Job: keep a light figure upright on a thin rod. The figure weighs 6 g and sits about 97 mm above the showcase floor. A trailing lead or a sleeve may push it sideways with 0.3 N, and it must not fall.

The rod is 2 mm in diameter and is glued upright into the middle of the foot, with its lower end 5 mm above the floor. A 1 mm pad, 56 mm in diameter, goes under the foot and is what the stand tips about. The set travels as hand luggage, so keep each foot below 210 g. It should look low and quiet beneath the figure. Indoors, dry, handled with bare fingers. Four are needed each year.

Weight low down is what keeps the figure up. The push asks for 0.3 × 97 = 29 N·mm about the pad's edge, 28 mm out, so the stand must weigh at least 106 g. I want a good margin within the 210 g allowed.

Steel gives that in a low shape. The foot is sawn from free-cutting bar, turned and blackened, which makes it less conspicuous and slows rust from fingers. It is 58 mm in diameter and 12 mm high, with a 5 mm rim and a cone rising to a 22 mm top. That is 22,600 mm³, or 177 g. With pad, rod and figure it resists 51 N·mm, or 0.53 N at the figure.

The bore is 2.1 mm, for a film of glue, and 8 mm deep. It is blind, so the rod stops on its floor at the right height. A 0.3 mm countersink guides the rod in, and the bottom edge has a 0.5 mm chamfer.

CAD program (CadQuery, mm):

```python
"""Stand foot."""

import cadquery as cq

GLUE_GAP = 0.1
LEAD_IN = 0.3
ROD_D = 2
FOOT_D, FOOT_TOP_D, FOOT_H, FOOT_RIM, FOOT_EDGE, FOOT_DEPTH = 58, 22, 12, 5, 0.5, 8

foot = (
    cq.Workplane("XZ")
    .polyline([(0, 0), (FOOT_D / 2, 0), (FOOT_D / 2, FOOT_RIM), (FOOT_TOP_D / 2, FOOT_H), (0, FOOT_H)])
    .close()
    .revolve(360, (0, 0), (0, 1))
    .faces("<Z")
    .edges("%CIRCLE")
    .chamfer(FOOT_EDGE)
    .faces(">Z")
    .workplane(origin=(0, 0, FOOT_H))
    .cskHole(ROD_D + GLUE_GAP, ROD_D + GLUE_GAP + 2 * LEAD_IN, 90, depth=FOOT_DEPTH)
)

result = foot
```
